- Closes the snap mechanism on the front of a switch body and forms the nose that passes a cabinet cover's window, 46 mm high. The body is 72 wide.
- Datum: the rotor's axis on the housing's deck; mm.
- Rotor: a star whose front face turns at 16, then a hub 20 across. A collar turns from 21 on.
- Two sliders, 31.6 wide, 3.8 to 15.8 above the deck, move sideways out to 33.1 from the axis.
- Four springs, 9.5 across, push outward at 33.7 from the axis, 9.8 above the deck and 9.8 either side of the middle. Each side takes up to 155 N.
- Four 2.9 thread-forming screws come through the deck at ±11.75 across and ±18.5 in height, and stand 9 out of it.
- Two deck ribs, 12 wide and 2 high, locate this part at 20.4 above and below the axis.
- Door pull: 300 N forward through the star.
- Touchable with the door open, flame-retardant; 50,000 a year.

This is more than a lid: it guides the sliders, backs their springs and keeps the rotor in. Injection moulding gives all of that in one piece, and PA6-GF30 V0 is stiff and insulates.

- **Outside:** 71.5 x 45 x 18 mm, which leaves 1 mm in the window's height. The walls are 2 mm.
- **Bearing:** a 20.3 mm hole guides the hub. The roof round it takes the star's 300 N and passes it to four screws, 75 N each.
- **Slider channels:** ribs 31.9 mm apart leave 0.15 mm a side. They run into the end walls and stiffen them where the springs push.
- **End walls:** if the roof alone held one, 155 N at 6.2 mm over the 32 mm between ribs would give 155 x 6.2 / 21.3 = 45 MPa, which the material carries.
- **Screw bosses:** 6.4 mm across with 2.4 mm pilot holes. The holes are blind, so the front stays closed and no screw can be touched there.

The model, in CadQuery:

```python
"""Mechanism cover."""

import cadquery as cq

DRAFT = 0.5
WALL = 2
PLAY = 0.3
PILOT = 2.4
PITCH = 23.5
TIE_Y = 18.5
GAP, OVERTRAVEL = 4, 1.2
STROKE = GAP + OVERTRAVEL
NOSE_W, NOSE_H, NOSE_D, NOSE_R = 71.5, 45, 18, 2  # for a cover window 46 high, DIN 43880
ROOF = NOSE_D - WALL
CAM_Z = -1.5
DISC_Z = CAM_Z + STROKE
SLIDER_W = 31.6
CHANNEL_L, CHANNEL_X = 21, 24
HUB_D = 20


def both(x, y):
    return [(x, y), (-x, -y)]


def four(x, y):
    return both(x, y) + both(-x, y)


BETWEEN = PITCH / 2
TIES = four(BETWEEN, TIE_Y)


def block(w, h, depth, r, ease):
    """A drafted wall or pocket."""
    outline = cq.Sketch().rect(w, h).vertices().fillet(r)
    return (
        cq.Workplane("XY")
        .placeSketch(outline)
        .extrude(depth, taper=DRAFT)
        .faces(">Z")
        .edges()
        .fillet(ease)
    )


cover = block(NOSE_W, NOSE_H, NOSE_D, r=NOSE_R, ease=0.8)
cover = cover.cut(block(NOSE_W - 2 * WALL, NOSE_H - 2 * WALL, ROOF, r=1, ease=0.5))
cover = cover.cut(
    cq.Workplane("XY", origin=(0, 0, ROOF)).circle((HUB_D + PLAY) / 2).extrude(WALL)
)

# Slider channels and screw bosses
channels = (
    cq.Workplane("XY", origin=(0, 0, ROOF))
    .pushPoints(four(CHANNEL_X, SLIDER_W / 2 + 0.95))
    .rect(CHANNEL_L, 1.6)
    .extrude(DISC_Z - ROOF, taper=DRAFT)
)
bosses = (
    cq.Workplane("XY", origin=(0, 0, ROOF))
    .pushPoints(TIES)
    .circle(6.4 / 2)
    .extrude(-ROOF, taper=DRAFT)
)
pilots = cq.Workplane("XY").pushPoints(TIES).circle(PILOT / 2).extrude(ROOF, taper=DRAFT)

result = cover.union(channels).union(bosses).cut(pilots)
```
